A screen arm is bolted to the outside of a sheet-steel box with a 2 mm wall, and this piece sits inside the wall to take the arm's two M6 screws and spread their load. From the box's front outer face and lower edge, the screws are 25 mm back, at 16 and 123 mm high, and the arm's foot, 46 mm wide and centred on them, covers 9 to 136 mm in height. The arm can load the joint with 25 N m in any direction. Inside, the flat wall runs from 4 to 266 mm back and from 0 to 142 mm high; the screws reach 8 mm past the wall's inner face. We need 20 a year.

The box wall alone would give an M6 screw only two turns of thread. A 6 mm S235 plate gives six, and the screws still pass right through it.

The worst tilt is sideways, toward the box's front. The foot's long edge overhangs the bend there by 2 mm, so it tips about the end of the flat wall, 21 mm from the screws. They share 25 / 0.021 = 1,190 N, so each sees about 600 N. That is light for the thread. The thin wall is the weak member, so the plate is made larger than the arm's foot needs: 70 x 132 mm.

It cannot spread evenly. The box's front bend is close to the screws, so the plate reaches 19 mm forward of them and 51 mm back, staying 2 mm clear of the bend.

The outline is laser cut with 4 mm corners, the two holes are tapped and the plate is powder coated with its threads plugged.

The model, in build123d:

```python
"""Arm plate. x runs back and y up: the box's front outer face is at x = -320 and its lower edge at y = 680. The face at z = 6 lies against the wall."""

from collections import namedtuple
from functools import cache
from build123d import *

SKIN = 2
ARM_Y, ARM_FOOT, ARM_SCREWS = -295, (689, 816), (696, 803)
ARM_PLATE_Y, ARM_PLATE_T = (-314, -244), 6  # inside the side box
DOWN = (0, 0, -1)
CUT = Mode.SUBTRACT
THREAD_PITCH = {3: 0.5, 4: 0.7, 5: 0.8, 6: 1, 12: 1.75}
Bore = namedtuple("Bore", "kind at way d pitch depth drill drill_depth blind head head_depth")


def outline(points, plane=Plane.XY):
    """A face inside these corners, whichever way they run."""
    turn = sum(a[0] * b[1] - b[0] * a[1] for a, b in zip(points, [*points[1:], points[0]]))
    return plane * Face(Wire.make_polygon(points if turn > 0 else points[::-1]))


def turned(profile):
    """A solid of revolution about z through (radius, z) corners."""
    return Solid.revolve(outline(profile, Plane.XZ), 360, Axis.Z)


def bore(p, kind, points, way, d, depth, blind=False, head=0, head_depth=0, pitch=0, past=None):
    """Cuts holes and notes them in the piece's hole table. Tapped and reamed ones are drilled under size first, and deeper (by `past`) if blind."""
    pitch = (pitch or THREAD_PITCH[d]) if kind == "tap" else 0
    drill = round(20 * (d - 0.2)) / 20 if kind == "ream" else round(d - pitch, 1)
    deep = depth + blind * (past if past is not None else 1 if kind == "ream" else 3 * pitch)
    mouth = [(head / 2, 0), (d / 2 if kind == "sink" else head / 2, head_depth)] if head else []
    end = [(drill / 2, depth), (drill / 2, deep), (0, deep + 0.3 * drill)] if blind else [(0, depth)]
    cutter = turned(list(dict.fromkeys([(0, 0), *mouth, (d / 2, head_depth), (d / 2, depth), *end])))
    if not hasattr(p, "holes"):
        p.holes, p.blank = [], p.part
    p.holes += [Bore(kind, tuple(Vector(at)), tuple(Vector(way)), d, pitch, depth, drill, deep, blind, head, head_depth) for at in points]
    add([Plane(at, z_dir=way) * cutter for at in points], mode=CUT)


def tapped(p, points, way, size, depth, blind=False):
    bore(p, "tap", points, way, size, depth, blind)


def finished(p):
    """The piece with its hole table, and with its shape before the holes."""
    part = p.part
    part.holes, part.blank = getattr(p, "holes", []), getattr(p, "blank", None)
    return part


def panel(x0, x1, y0, y1, screws=(), t=SKIN, r=1):
    with BuildSketch() as flat:
        with Locations(((x0 + x1) / 2, (y0 + y1) / 2)):
            RectangleRounded(x1 - x0, y1 - y0, r)
        if screws:
            with Locations(*screws):
                Circle(3.5, mode=CUT)
    extrude(flat.sketch, t)


@cache
def make_arm_plate():
    with BuildPart() as p:
        panel(*ARM_PLATE_Y, ARM_FOOT[0] - 5, ARM_FOOT[1], t=ARM_PLATE_T, r=4)
        tapped(p, [(ARM_Y, z, ARM_PLATE_T) for z in ARM_SCREWS], DOWN, 6, ARM_PLATE_T)
    return finished(p)


result = make_arm_plate()
```
